Top cover of a 34 g indoor quadcopter, 100,000 a year. Origin: on the floor below the middle of the rotors, z up, nose to −y.
- Sits on the frame's rim at z 21.3, which spans y −31.4 to 31.6 and x ±25.
- Clears four guards of 18 mm radius at (±27, ±23).
- The deck below (z 17.9 to 18.8) has 1.4 mm holes at (±16.3, ±4.3) for 1.2 × 3.5 screws.
- Holds down four sensor tubes, 4.3 mm across, with 5.4 mm collars 2 mm behind their mouths. Mouths: (0, −31.9) and (±25.5, 0) at z 21.3; (0, 32.4) at z 22. A lamp's flange ends 6 mm behind each mouth and must not back out.
- A finger on top works a switch: knob at (0, 14.3), top at z 22.8, travel 0.2 mm, 1.6 N.
- Clears a plug that reaches z 26.6 at y −10.6.
- Takes a 10 N push.
- Carries a glossy brand colour.

The glossy colour points to ABS, which takes lacquer well, and the volume to injection moulding. A 1.0 mm wall with 1 degree of draft keeps it light, and the outline stays 0.3 mm off the guards.

The button is part of the wall: a disc of 3.2 mm radius on a neck 3.6 mm wide, freed by a 0.45 mm slit. A plunger under its middle ends 0.1 mm above the knob, so the tongue bends 0.3 mm in all. That saves a loose cap and its fitting. The slit runs forward to y 7.3, so the neck's root lies 7 mm from the disc's middle. At 5 mm the bend would take about 4 N, which on a section modulus of 0.6 mm³ makes 33 MPa and 1.5 % strain, and ABS bears only about 1 % press after press. At 7 mm the strain is 1.5 × (5/7)² = 0.8 %, and the bend takes about 1.5 N.

Four bosses reach below the rim to the deck, so the screws clamp boss on deck. With 0.9 mm of deck under the head, 2.6 mm of the screw enters a 0.95 mm pilot.

Ribs 0.5 mm thick at the foot hang from the roof over each tube. The first keeps the tube down in its seat, with 0.1 mm of play; the second stands 0.1 mm behind the lamp's flange and keeps it in. Small round hoods cover the mouths of the tail's and the nose's tubes. Without one, the roof over the nose's tube would run out to about 0.25 mm at its front edge, too thin to fill well or to stand a bump. The hood there, 3.1 mm in radius and from y −31.9 to −29.9, leaves 0.85 mm over the tube's seat.

The gloss would show sink marks over anything thick that joins the 1.0 mm roof. So the ribs are only 0.6 mm thick where they meet it, and the plunger is a cross of webs, 0.5 mm thick at the foot and 0.6 mm at the roof, where a round one would be 1.7 mm thick. Solid bosses would be 2.7 mm across there, so their holes run on up to z 24.8, 0.7 mm below the outer face. That still leaves the bosses a wall of 0.9 mm, so the roof also has a groove round each on its inside, 0.5 mm wide and 0.3 mm deep; the junction is then about 1.0 mm thick, like the roof.

The part in build123d (millimetres):

```python
"""Canopy."""

import math
from functools import cache
from build123d import *

ROTOR_X, ROTOR_Y = 27, 23
CORNERS = {"front right": (-1, -1), "front left": (1, -1), "rear left": (1, 1), "rear right": (-1, 1)}
DRAFT = 1
RING_R = 18
TAB_FOOT = 15.5
WALL = 0.9
DECK = 17.9
SEAM = 21.3
NOSE_Y, TAIL_Y, WING_X = -31.4, 31.6, 25
NOSE_CORNER, NOSE_CORNER_R, NOSE_ROOT = (7.3, -29.5), 3.5, (8.9, -22.5)
TAIL_CORNER, TAIL_CORNER_R, TAIL_ROOT = (4.9, 30.8), 1.2, (8.9, 23)
GUARD_LAP, WING_LAP_Y = 3, 9  # how far the body's outline runs on into the guards
SCREW_L = 3.5
PILOT_D = 0.95
BOSS_D = 2.6
BOSS_CORE_Z, BOSS_GROOVE_R = 24.8, 1.85  # a boss's hole and the groove round it end at this height in the roof, against sink marks
CANOPY_SCREWS = tuple((sx * 16.3, sy * 4.3) for sx, sy in CORNERS.values())
CANOPY_WALL, CANOPY_GAP_R, CANOPY_EDGE, WING_CORNER_R, WAIST_R = 1, 18.3, 0.5, 1.2, 4
CREST_Z, CREST_Y, CREST_R, CREST_CROWN, WING_DROP = 32, 1, 68, 0.3, 0.3
CANOPY_ROWS = (
    (-32, 3.5, 6.9, 22.5, 9.6, 19.5),
    (-24, 3.7, 7.2, 25.9, 10.2, 23.2),
    (-16, 3.9, 7.4, 28.2, 11.6, 25.0),
    (-8, 4.1, 7.5, 29.6, 13.2, 25.5),
    (0, 4.3, 7.5, 30.0, 13.9, 25.6),
    (8, 4.5, 7.2, 29.8, 13.4, 25.5),
    (16, 4.6, 6.5, 28.9, 11.8, 25.1),
    (24, 4.5, 5.8, 26.9, 9.8, 23.5),
    (32, 4.3, 5.3, 23.6, 8.6, 19.8),
)
BUTTON_Y, BUTTON_R, BUTTON_SLIT, BUTTON_NECK, BUTTON_ROOT_Y, BUTTON_LOW = 14.3, 3.2, 0.45, 3.6, 7.3, 28
SYMBOL_R, SYMBOL_W, SYMBOL_DEPTH = 2, 0.4, 0.2
PLUNGER_D, PLUNGER_T, PLUNGER_PLAY = 1.6, 0.5, 0.1  # a cross under the button's middle, it takes the finger's push to the switch; the tongue bends 0.3 with about 1.5 N
KEEPER_AT, KEEPER_W, KEEPER_T, STOP_W = 3.1, 3.6, 0.5, 1.4  # ribs that hold the sensor tubes down and the emitters in; their draft makes them 0.6 thick at the roof
HOOD_R, HOOD_Y = 3.1, 32.4
SENSORS = {"nose": ((0, -31.9, SEAM), -90), "left": ((25.5, 0, SEAM), 0), "tail": ((0, HOOD_Y, 22), 90), "right": ((-25.5, 0, SEAM), 180)}
TUBE_D = 4.3
TUBE_L = 5
TUBE_PLAY = 0.1
COLLAR_D, COLLAR_AT, COLLAR_L = 5.4, 2, 0.8
LED_FLANGE_L = 1
BOARD_Z, BOARD_T = 19.5, 0.8
BOARD_TOP = BOARD_Z + BOARD_T
SWITCH_H = 2.5
BASE = (Align.CENTER, Align.CENTER, Align.MIN)
HANG = (Align.CENTER, Align.CENTER, Align.MAX)
AXES = [(sx * ROTOR_X, sy * ROTOR_Y) for sx, sy in CORNERS.values()]


def lean(height, angle=DRAFT):
    return height * math.tan(math.radians(angle))


def polar(radius, angle):
    return radius * math.cos(math.radians(angle)), radius * math.sin(math.radians(angle))


def turned(profile):
    """A solid of revolution about z from (radius, height) corners."""
    with BuildPart() as solid:
        with BuildSketch(Plane.XZ):
            with BuildLine():
                Polyline(*profile, close=True)
            make_face()
        revolve(axis=Axis.Z)
    return solid.part


def pilot(reach, top):
    """The hole for a screw that enters at z = 0 and reaches so far up: a lead-in, the hole and a tapered core on to the top."""
    return turned([(0, 0), (PILOT_D / 2 + 0.15, 0), (PILOT_D / 2, 0.2), (PILOT_D / 2, reach), (PILOT_D / 2 - 0.05, top), (0, top)])


def sensor_place(name):
    """z runs along the sensor's line of sight, from the mouth of its tube; x lies level."""
    mouth, heading = SENSORS[name]
    return Location(Plane(mouth, x_dir=(*polar(1, heading + 90), 0), z_dir=(*polar(1, heading), 0)))


def body_plan(inset=0):
    """Nose, wings and tail seen from above, before the guards are cut out."""
    with BuildSketch() as plan:
        with BuildLine():
            flank = [NOSE_CORNER, NOSE_ROOT, (NOSE_ROOT[0] + GUARD_LAP, NOSE_ROOT[1] + 1), (WING_X, -WING_LAP_Y), (WING_X, WING_LAP_Y), (TAIL_ROOT[0] + GUARD_LAP, TAIL_ROOT[1] - 1), TAIL_ROOT, TAIL_CORNER]
            Polyline(*flank)
            Polyline(*[(-x, y) for x, y in flank])
            ThreePointArc(NOSE_CORNER, (0, NOSE_Y), (-NOSE_CORNER[0], NOSE_CORNER[1]))
            ThreePointArc(TAIL_CORNER, (0, TAIL_Y), (-TAIL_CORNER[0], TAIL_CORNER[1]))
        make_face()
        fillet(plan.vertices().group_by(Axis.Y)[0], NOSE_CORNER_R)
        fillet([v for v in plan.vertices() if v.Y > TAIL_CORNER[1] - 0.1], TAIL_CORNER_R)
        if inset:
            offset(amount=-inset, kind=Kind.INTERSECTION)
    return plan.sketch


def collar(play=0):
    """The collar of a sensor tube; its two flats keep the tube from turning."""
    with BuildPart() as ring:
        with BuildSketch(Plane.XY.offset(play - COLLAR_AT)):
            Circle(COLLAR_D / 2 + play)
            Rectangle(2 * COLLAR_D, TUBE_D + 0.1 + 2 * play, mode=Mode.INTERSECT)
        extrude(amount=-COLLAR_L - 2 * play)
    return ring.part


def tube_seat():
    """Room of a sensor tube and its collar."""
    with BuildPart() as seat:
        with Locations((0, 0, 1)):
            Cylinder(TUBE_D / 2 + TUBE_PLAY, TUBE_L + 1, align=HANG)
        add(collar(TUBE_PLAY))
    return seat.part


def crest_height(y):
    return CREST_Z - CREST_R + math.sqrt(CREST_R**2 - (y - CREST_Y) ** 2)


def canopy_section(row, wall):
    """Crowned crest, shoulder, cheek and wing across the canopy; with a wall, the same inside."""
    y, crest, shoulder, shoulder_z, blend, wing_z = row
    drop = wall * CREST_R / math.sqrt(CREST_R**2 - (y - CREST_Y) ** 2)
    top, edge = crest_height(y) - drop, WING_X + 2
    crest, shoulder, shoulder_z, blend, wing_z = crest - 0.25 * wall, shoulder - 0.65 * wall, shoulder_z - 0.85 * drop, blend - 0.7 * wall, wing_z - drop
    run, fall = blend - shoulder, shoulder_z - wing_z
    half = [(crest, top - CREST_CROWN), (shoulder, shoulder_z), (shoulder + 0.4 * run, shoulder_z - 0.5 * fall), (shoulder + 0.55 * run, wing_z), (blend, wing_z), (edge, wing_z - WING_DROP), (edge, TAB_FOOT)]
    left, right = ([Vector(side * x, y, z) for x, z in half] for side in (-1, 1))
    edges = [Edge.make_three_point_arc(left[0], (0, y, top), right[0]), Edge.make_line(left[6], right[6])]
    for p in (left, right):
        edges += [Edge.make_line(p[0], p[1]), Edge.make_bezier(*p[1:5]), Edge.make_line(p[4], p[5]), Edge.make_line(p[5], p[6])]
    return Face(Wire(edges))


@cache
def canopy_form(wall=0):
    with BuildPart() as form:
        loft([canopy_section(row, wall) for row in CANOPY_ROWS])
    return form.part


@cache
def canopy_body(wall=0):
    """The canopy as one solid; with a wall, the room inside it."""
    with BuildPart() as body:
        with BuildSketch(Plane.XY.offset(SEAM)) as plan:
            add(body_plan(wall))
            with Locations(*AXES):
                Circle(CANOPY_GAP_R + wall, mode=Mode.SUBTRACT)
            fillet([v for v in plan.vertices() if abs(v.X) > WING_X - wall - 0.01], WING_CORNER_R - wall / 2)
            if not wall:
                fillet([v for v in plan.vertices() if abs(abs(v.Y) - ROTOR_Y) < 1], WAIST_R)
        extrude(amount=CREST_Z - SEAM + 1, taper=DRAFT)
        add(canopy_form(wall), mode=Mode.INTERSECT)
        if not wall:
            skin = [f for f in body.faces() if f.bounding_box().min.Z > SEAM + 0.1]
            rim = [e for f in skin for e in f.edges() if sum(e.is_same(other) for g in skin for other in g.edges()) == 1]
            fillet([e for e in rim if abs(e.center().X) > ROTOR_X - RING_R], CANOPY_EDGE)
    return body.part


def button_slit():
    with BuildSketch() as slit:
        for grow, mode in ((BUTTON_SLIT, Mode.ADD), (0, Mode.SUBTRACT)):
            with Locations((0, BUTTON_Y)):
                Circle(BUTTON_R + grow, mode=mode)
                Rectangle(BUTTON_NECK + 2 * grow, BUTTON_Y - BUTTON_ROOT_Y, align=(Align.CENTER, Align.MAX), mode=mode)
        with Locations(*[(side * (BUTTON_NECK + BUTTON_SLIT) / 2, BUTTON_ROOT_Y) for side in (-1, 1)]):
            Circle(BUTTON_SLIT / 2)
    return slit.sketch


def button_symbol():
    with BuildSketch() as symbol:
        with Locations((0, BUTTON_Y)):
            Circle(SYMBOL_R + SYMBOL_W / 2)
            Circle(SYMBOL_R - SYMBOL_W / 2, mode=Mode.SUBTRACT)
            Rectangle(SYMBOL_R, 2 * SYMBOL_R, align=(Align.CENTER, Align.MAX), mode=Mode.SUBTRACT)
            Rectangle(SYMBOL_W, SYMBOL_R + SYMBOL_W, align=(Align.CENTER, Align.MAX))
    return symbol.sketch


def canopy_fittings():
    """Screw bosses, the button's plunger and the keepers of the sensor tubes, all hanging from the roof."""
    boss_foot, plunger_foot = DECK + WALL, BOARD_TOP + SWITCH_H + PLUNGER_PLAY
    with BuildPart() as fittings:
        with Locations(*[(x, y, boss_foot) for x, y in CANOPY_SCREWS]):
            Cone(BOSS_D / 2, BOSS_D / 2 + lean(CREST_Z - boss_foot, 0.6), CREST_Z - boss_foot, align=BASE)
        for web in ((PLUNGER_D, PLUNGER_T), (PLUNGER_T, PLUNGER_D)):
            with BuildSketch(Plane.XY.offset(plunger_foot)):
                with Locations((0, BUTTON_Y)):
                    Rectangle(*web)
            extrude(amount=CREST_Z - plunger_foot, taper=-0.6)
        for mouth, heading in SENSORS.values():
            for behind, width in ((KEEPER_AT, KEEPER_W), (TUBE_L + LED_FLANGE_L + 0.1, STOP_W)):
                with BuildSketch(Plane((*mouth[:2], mouth[2] + 1.2), x_dir=(*polar(1, heading), 0), z_dir=(0, 0, 1))):
                    with Locations((-behind, 0)):
                        Rectangle(KEEPER_T, width, align=(Align.MAX, Align.CENTER))
                extrude(amount=5, taper=-DRAFT)
        add(canopy_form(CANOPY_WALL / 2), mode=Mode.INTERSECT)
    return fittings.part


def canopy_arch(name, radius, start, length):
    """A round-topped bar along a sensor's axis that stands on the seam."""
    with BuildPart() as bar:
        with BuildSketch(Plane(sensor_place(name)).offset(start)):
            Circle(radius)
            Rectangle(2 * radius, radius + 1, align=(Align.CENTER, Align.MAX))
        extrude(amount=-length)
        split(bisect_by=Plane.XY.offset(SEAM))
    return bar.part


@cache
def canopy_outside():
    """The canopy's skin with the hoods over the nose and tail sensors, as one solid."""
    with BuildPart() as skin:
        add(canopy_body())
        add([canopy_arch(name, HOOD_R, 0, 2) for name in ("nose", "tail")])
    return skin.part


@cache
def make_canopy():
    with BuildPart() as symbol:
        with BuildSketch(Plane.XY.offset(BUTTON_LOW)):
            add(button_symbol())
        extrude(amount=CREST_Z)
        add(canopy_form(SYMBOL_DEPTH), mode=Mode.SUBTRACT)
    with BuildPart() as canopy:
        add(canopy_outside())
        add(canopy_body(CANOPY_WALL), mode=Mode.SUBTRACT)
        with Locations(*[(x, y, BOSS_CORE_Z) for x, y in CANOPY_SCREWS]):  # the bosses fill the middle of these and leave the grooves
            Cylinder(BOSS_GROOVE_R, 1, align=HANG, mode=Mode.SUBTRACT)
        add(canopy_fittings())
        add([sensor_place(name) * tube_seat() for name in SENSORS], mode=Mode.SUBTRACT)
        add(canopy_arch("tail", TUBE_D / 2 + TUBE_PLAY, 1, COLLAR_AT + 0.9), mode=Mode.SUBTRACT)
        with Locations(*[(x, y, DECK + WALL) for x, y in CANOPY_SCREWS]):
            add(pilot(SCREW_L - WALL, BOSS_CORE_Z - DECK - WALL), mode=Mode.SUBTRACT)
        with BuildSketch(Plane.XY.offset(BUTTON_LOW)):
            add(button_slit())
        extrude(amount=CREST_Z, mode=Mode.SUBTRACT)
        add(symbol.part, mode=Mode.SUBTRACT)
    return canopy.part


result = make_canopy()
```
